Under each motor of a spraying drone is a round housing with a speed controller inside. This part closes it from below and carries the tube on which a spray nozzle hangs.

Datum: the rotor's axis, heights from the arm's axis.
- The housing's rim is at -21 mm, 94 mm across outside and 89 mm inside. M3 threaded bosses, 7 mm wide, stand on a 40.5 mm radius at 0° (outboard), 120° and 240°.
- The controller reaches down to -20 mm.
- The nozzle tube is 20 mm outside with its top end at -35 mm. It has 3.3 mm rivet holes on both sides, across the arm, at -45 mm.
- A 6 mm hose passes from the housing into the tube.
- The nozzle's tip, at -219 mm, may take a 20 N knock.
- Water must drain when the arm hangs folded, outboard side down.
- Crop chemicals, sun, 40 °C. 1,200 a year.

A flange, a funnel and a deep socket in one piece suit injection moulding, and 1,200 a year carry a simple mould. PA6 with 30% glass is stiff enough: the knock makes 20 x 184 = 3.7 N m at the socket's root, about 4 MPa.

The flange is 2.4 mm thick, and the finished socket's wall tapers from 2.6 mm at its root to 1.9 mm at its mouth. A cone leads from the flange to the socket and gives the hose room to turn down. The inside corners between flange, cone and socket have a 3 mm radius.

The socket holds 50 mm of tube. It is moulded round a tapered core, then drilled to 20.2 mm, so that the glue gap is even. Rivets cross it at -45 mm.

A lip 1.5 mm high centres the cover in the housing and is broken at the three bosses. Two 3 mm drain holes are on a 43 mm radius, 9° either side of outboard, between the boss and the ends of the lip. When the arm hangs, their lower edges are 43 x cos 9° + 1.5 = 44 mm from the rotor's axis, level with the housing's wall beside the outboard boss, so both sides of the boss drain. On the screws' circle, 18° either side of outboard, their lower edges would be at 40 mm, and a pool 4 mm deep would stay on each side of the boss.

CAD program (FreeCAD, mm):

```python
"""Pod cover."""

import math
import FreeCAD as App
import Part
from FreeCAD import Vector

CLEAR = {3: 3.4, 4: 4.5, 5: 5.5}
LEAD_IN = 0.5
WEEP = 3  # drain holes
RIVET_HOLE = 3.3
POD_R, POD_WALL = 47, 2.5
POD_BOTTOM = -21
COVER_CIRCLE, COVER_ANGLES = 40.5, (0, 120, 240)
COVER_T, COVER_CONE, DROP_SEAT, DROP_MOUTH = 2.4, -31, -35, -85
COVER_BLEND = 3  # inside radius where its flange, cone and socket meet
WEEP_CIRCLE, COVER_WEEPS = 43, (-9, 9)  # at the housing's wall, lowest when the arm is folded, between the outboard boss and the lip's ends
DROP_D = 20
DROP_RIVET = -45
DROP_BORE = DROP_D + 0.2


def sin(angle):
    return math.sin(math.radians(angle))


def cos(angle):
    return math.cos(math.radians(angle))


def tan(angle):
    return math.tan(math.radians(angle))


def polar(r, angle):
    return (r * cos(angle), r * sin(angle))


def turned(points, blends):
    """The section (radius, z) of a round piece, with the blend radius of each rounded corner."""
    corners = []
    for i, point in enumerate(points):
        before, after = points[i - 1], points[(i + 1) % len(points)]
        p = Vector(point[0], 0, point[1])
        if point not in blends:
            corners.append([p])
            continue
        radius = blends[point]
        a = (Vector(before[0], 0, before[1]) - p).normalize()
        b = (Vector(after[0], 0, after[1]) - p).normalize()
        half = a.getAngle(b) / 2
        reach = radius / math.tan(half)
        middle = p + (a + b).normalize() * (radius / math.sin(half) - radius)
        corners.append([p + a * reach, middle, p + b * reach])
    edges = []
    for i, corner in enumerate(corners):
        edges.append(Part.LineSegment(corners[i - 1][-1], corner[0]).toShape())
        if len(corner) == 3:
            edges.append(Part.Arc(*corner).toShape())
    return Part.Face(Part.Wire(edges))


def drilled(d, depth):
    """The room that a twist drill leaves below z = 0."""
    bore = Part.makeCylinder(d / 2, depth + 1, Vector(0, 0, -depth))
    tip = Part.makeCone(d / 2, 0, d / 2 / tan(59), Vector(0, 0, -depth), Vector(0, 0, -1))
    return bore.fuse(tip)


COVER_SCREWS = [polar(COVER_CIRCLE, angle) for angle in COVER_ANGLES]


def drop_socket_r(z):
    """Outside radius of the cover's socket at that height."""
    return DROP_D / 2 + 2 + (z - DROP_MOUTH) * tan(0.8)


def pod_cover_moulding():
    r, z, t, flat = DROP_BORE / 2, POD_BOTTOM, COVER_T, COVER_CIRCLE - 5.5
    hollows = [(flat, z - t), (17, COVER_CONE), (drop_socket_r(-36), -36), (r + 1.2, DROP_SEAT + t)]
    crests = [(15.6, COVER_CONE + 2.2), (flat - 0.5, z)]
    blends = {**dict.fromkeys(hollows, COVER_BLEND), **dict.fromkeys(crests, COVER_BLEND + t)}
    section = turned([(POD_R, z), (POD_R - 0.1, z - 1.2), (POD_R - 1.3, z - t), *hollows[:3], (drop_socket_r(DROP_MOUTH), DROP_MOUTH), (r + LEAD_IN, DROP_MOUTH),
                      (r - 0.1, DROP_MOUTH + LEAD_IN + 0.1), (r - 0.6, DROP_SEAT), (r - 2, DROP_SEAT), (r - 1.9, DROP_SEAT + t), hollows[3], *crests], blends)
    cover = section.revolve(Vector(0, 0, 0), Vector(0, 0, 1), 360)

    # a lip between the pod's bosses locates it
    lip = Part.makeCylinder(POD_R - POD_WALL - 0.2, 1.5, Vector(0, 0, z))
    lip = lip.cut(Part.makeCylinder(POD_R - POD_WALL - 1.7, 3.5, Vector(0, 0, z - 1)))
    for angle in COVER_ANGLES:
        gap = Part.makeBox(12, 17, 3.5, Vector(COVER_CIRCLE - 6, -8.5, z - 1))
        lip = lip.cut(gap.rotated(Vector(0, 0, 0), Vector(0, 0, 1), angle))
    cover = cover.fuse(lip).removeSplitter()

    for x, y in COVER_SCREWS:
        cover = cover.cut(Part.makeCylinder(CLEAR[3] / 2, 4 * t, Vector(x, y, z - 2 * t)))
    for angle in COVER_WEEPS:
        x, y = polar(WEEP_CIRCLE, angle)
        cover = cover.cut(Part.makeCylinder(WEEP / 2, 4 * t, Vector(x, y, z - 2 * t)))
    return cover


cover = pod_cover_moulding()
drill = drilled(DROP_BORE, DROP_SEAT - DROP_MOUTH)
drill.Placement = App.Placement(Vector(0, 0, DROP_MOUTH), App.Rotation(Vector(1, 0, 0), 180))
cover = cover.cut(drill)
cover = cover.cut(Part.makeCylinder(RIVET_HOLE / 2, 2 * DROP_D, Vector(0, -DROP_D, DROP_RIVET), Vector(0, 1, 0)))

result = cover.removeSplitter()
Part.show(result)
```
